A toy fish needs a fixed side fin low on its right flank, pointing out and down at 57° below level, with its root rising 11° toward the nose. Take the middle of the root as datum, 16 mm from the fish's midplane. The body has a notch 13.1 mm long in its lower rim there, from 7 mm behind the datum to 6 mm ahead; its top edge lies 2.15 mm above the root line. Behind the wall are two pegs, 2.5 mm at the tip, pointing inward, 4.6 mm above the root line and 3.6 mm behind and 2.6 mm ahead of the datum. The space behind the wall runs from 15.95 mm off the midplane to a door edge at 14.1 mm. A child may pull the fin with 70 N or drop the fish on it. It lives in pool water, and we need 200,000 a year.

A fin that sticks out below the belly lands first in a fall, so it has to fold. I mould it in TPU of 95 Shore A, which bends but still holds a peg.

The blade is about 28 mm long and 17 mm in span, with six ribs and shallow flutes on both faces. It thins from about 3 mm at the root to under 2 mm at the tip. Its root fills the notch, and a lug 13 mm wide and 1.5 mm thick turns up behind the wall, with two 2.7 mm eyes for the pegs. The wall takes the outward part of a pull and the pegs the downward part. Across the eyes (13 - 5.4) x 1.5 = 11.4 mm² remains, so 70 N gives about 6 MPa. Cement only has to keep the lug from slipping inward off the pegs. The lug's upper edge ends in a bevel, where the gate sits out of sight.

The part in CadQuery (millimetres):

```python
"""Right pectoral fin.

The finished fin lies in its own frame: the origin is the middle of its root, x runs along the root toward the nose,
-y out along the span, and z out of the upper face. BODY, PECTORAL_AT and KEY_END are in the fish's frame: its origin is
on the tail hinge at half height, the nose points to +x, the right flank to -y, and y = 0 is the midplane.
"""

import math
import cadquery as cq

GAP = 0.1  # between mouldings that locate each other
BODY = [(-5, 11.8, -12.3, 4.9, 2.8), (0, 15.4, -16.5, 8.2, 2.8), (6, 18.4, -20.8, 11.5, 2.8), (14, 21.5, -25.9, 15, 2.8),
        (24, 24.7, -31.2, 18.4, 2.8), (36, 27.7, -35.5, 20.4, 2.8), (48, 29.5, -37.3, 21, 2.8), (61, 29.9, -36.3, 20.5, 2.8),
        (72, 27.6, -32.8, 19.1, 2.8), (82, 21.5, -26.8, 16.9, 2.7), (90, 13.7, -20, 14.1, 2.5), (96, 8.7, -13.5, 11.2, 2.4),
        (100, 6.2, -7.9, 8.1, 2.4), (102.3, 4.6, -3.9, 5.1, 2.3), (103.4, 3, -1, 2, 2.2)]
BACK_FULLNESS = 2.15
WIDEST = 0.47  # share of the depth, from the belly, at which the body is widest
SEAM_DRAFT = 1.5
WALL = 1.6
PECTORAL = [(-4, -7.3, 12, 1.5, 0.1), (-1, -8.2, 11.6, 1.4, 0.25), (2, -9.3, 10.8, 1.25, 0.45), (6, -11.6, 9, 1.1, 0.5),
            (10, -14.4, 6, 1, 0.45), (14.5, -17.3, 1.2, 0.9, 0.4), (19.5, -20.8, -5.5, 0.8, 0.3)]
PECTORAL_RIBS = 6
PECTORAL_TIP = [(-18.5, 11), (-16.6, 14.2), (-15.2, 16), (-11.5, 17.4), (-6.8, 17.2), (-2.5, 15.8), (3, 13.3)]
PECTORAL_AT, PECTORAL_RISE, PECTORAL_DROOP = (59, -16, -30.5), 11, 57  # root's middle; its slope; degrees below level
KEY_SPAN, KEY_TOP, KEY_LENGTH, KEY_END = (-7, 6), 2.1, 2.1, -14.4  # the fin's key in a notch of the shell's rim
LUG_THICK, LUG_TOP, LUG_END = 1.5, 8, 7.2  # it rises from the key between the shell's wall and the door, and ends in a bevel for the gate
LUG_PEGS, LUG_PEG_Z, LUG_PEG_D = (-3.6, 2.6), 4.6, 2.6  # of the shell, through the lug's eyes: they bear a pull of 70 N


def running(steps):
    """The running total of the steps, from 0."""
    run = [0]
    for step in steps:
        run.append(run[-1] + step)
    return run


def evenly(fine, count):
    """Points at even steps along a fine polyline."""
    run = running((b - a).Length for a, b in zip(fine, fine[1:]))
    points = [fine[0]]
    for k in range(1, count):
        s = run[-1] * k / count
        i = max(j for j, r in enumerate(run) if r <= s)
        points.append(fine[i] + (fine[i + 1] - fine[i]) * ((s - run[i]) / (run[i + 1] - run[i])))
    return [*points, fine[-1]]


def quarter(x, mid, high, half, fullness, lean):
    """A quarter of the body's section, from the seam to the widest line of the right flank."""
    points = []
    for k in range(201):
        t = k * math.pi / 400
        out, up = math.sin(t) ** (2 / fullness), max(math.cos(t), 0) ** (2 / fullness)
        points.append(cq.Vector(x, -half * out, mid + (high - math.copysign(lean * half * out, high)) * up))
    return points


def faired(rows, count):
    """Rows at even steps on smooth curves through the given ones."""
    run = running(math.hypot(b[0] - a[0], b[3] - a[3]) for a, b in zip(rows, rows[1:]))
    curves = [cq.Edge.makeSpline([cq.Vector(row[0], row[i], 0) for row in rows], parameters=run) for i in range(1, len(rows[0]))]
    smooth = []
    for s in spread(0, run[-1], count):
        spots = [curve.positionAt(s, mode="parameter") for curve in curves]
        smooth.append((spots[0].x, *(spot.y for spot in spots)))
    return smooth


def half_body():
    """The right half of the body."""
    sections, lean = [], math.tan(math.radians(SEAM_DRAFT))
    for x, back, belly, half, fullness in faired(BODY, 28):
        mid = belly + (back - belly) * WIDEST
        fine = quarter(x, mid, back - mid, half, BACK_FULLNESS, lean)[:-1] + quarter(x, mid, belly - mid, half, fullness, lean)[::-1]
        points = evenly(fine, 16)
        step = (points[1] - points[0]).Length
        ways = [cq.Vector(0, -1, -lean) * step, cq.Vector(0, 1, -lean) * step]
        sections.append(cq.Wire.assembleEdges([
            cq.Edge.makeSpline(points, tangents=ways, parameters=list(range(17)), scale=False),
            cq.Edge.makeLine(points[-1], points[0]),
        ]))
    return cq.Solid.makeLoft(sections)


def fluted(y, edges, waves):
    """A fin's section: round at both edges, and through (place, half thickness) of each rib and flute between them."""
    points, flanks = [(edges[0], 0), *waves, (edges[1], 0)], []
    for side in (1, -1):
        for k, (a, b) in enumerate(zip(points, points[1:])):
            ends = [cq.Vector(place, y, side * thick) for place, thick in (a, b)]
            ways = [cq.Vector((b[0] - a[0]) * (0.5 if (k + i) % 2 else 0.2), 0, 0) if thick else cq.Vector(0, 0, side * (b[1] - a[1]) * 0.55)
                    for i, (_, thick) in enumerate((a, b))]
            flanks.append(cq.Edge.makeBezier([ends[0], ends[0] + ways[0], ends[1] - ways[1], ends[1]]))
    return cq.Wire.assembleEdges(flanks)


def spread(a, b, count):
    return [a + (b - a) * k / (count - 1) for k in range(count)]


def root_dir():
    """The direction of the right pectoral fin's root, in the fish's frame."""
    rise = math.radians(PECTORAL_RISE)
    return cq.Vector(math.cos(rise), 0, math.sin(rise))


def pectoral_plane():
    """The right pectoral fin's own frame: x along its root, -y along its span, z out of its upper face."""
    rise, droop = math.radians(PECTORAL_RISE), math.radians(PECTORAL_DROOP)
    normal = cq.Vector(-math.sin(rise) * math.cos(droop), -math.sin(droop), math.cos(rise) * math.cos(droop))
    return cq.Plane(origin=PECTORAL_AT, xDir=root_dir(), normal=normal)


def root_side(y):
    """A workplane in the fin's frame, at the fish's y, that faces the right flank: along the root, and up from it."""
    side = cq.Plane(origin=(PECTORAL_AT[0], y, PECTORAL_AT[2]), xDir=root_dir(), normal=(0, -1, 0))
    return cq.Workplane(cq.Plane(cq.Location(pectoral_plane()).inverse * cq.Location(side)))


def pectoral_key():
    """The notch in the rim of the right shell that the fin's root fills, from outside as far as KEY_END."""
    return root_side(KEY_END).moveTo(sum(KEY_SPAN) / 2, KEY_TOP - 8 / 2).rect(KEY_SPAN[1] - KEY_SPAN[0], 8).extrude(6)


def pectoral_lug():
    """The lug on the right fin's root, as far inward as KEY_END."""
    height = LUG_TOP - KEY_TOP + LUG_THICK
    return (
        root_side(KEY_END)
        .moveTo(sum(KEY_SPAN) / 2, LUG_TOP - height / 2)
        .rect(KEY_SPAN[1] - KEY_SPAN[0], height)
        .extrude(LUG_THICK)
    )


def make_right_pectoral_fin():
    sections = []
    for span, rear, front, thick, flute in PECTORAL:
        places = spread(rear + thick, front - thick, 2 * PECTORAL_RIBS - 1)
        sections.append(fluted(-span, (rear, front), [(x, thick - flute * (k % 2)) for k, x in enumerate(places)]))

    tip = [(x, -span) for x, span in PECTORAL_TIP]
    outline = (
        cq.Workplane("XY")
        .spline(tip)
        .lineTo(20, tip[-1][1])
        .lineTo(20, KEY_LENGTH)
        .lineTo(tip[0][0], KEY_LENGTH)
        .close()
        .extrude(WALL * 2, both=True)
    )
    body = cq.Workplane(obj=half_body().moved(cq.Location(pectoral_plane()).inverse)).cut(pectoral_key())
    eyes = (
        root_side(KEY_END)
        .pushPoints([(x, LUG_PEG_Z) for x in LUG_PEGS])
        .circle(LUG_PEG_D / 2 + GAP / 2)
        .extrude(LUG_THICK)
    )
    return (
        cq.Workplane(obj=cq.Solid.makeLoft(sections))
        .intersect(outline)
        .cut(body)
        .intersect(root_side(KEY_END).rect(100, 100).extrude(100))
        .union(pectoral_lug())
        .intersect(cq.Workplane("XZ", origin=(0, LUG_END, 0)).rect(100, 100).extrude(100))
        .cut(eyes)
    )


result = make_right_pectoral_fin()
```
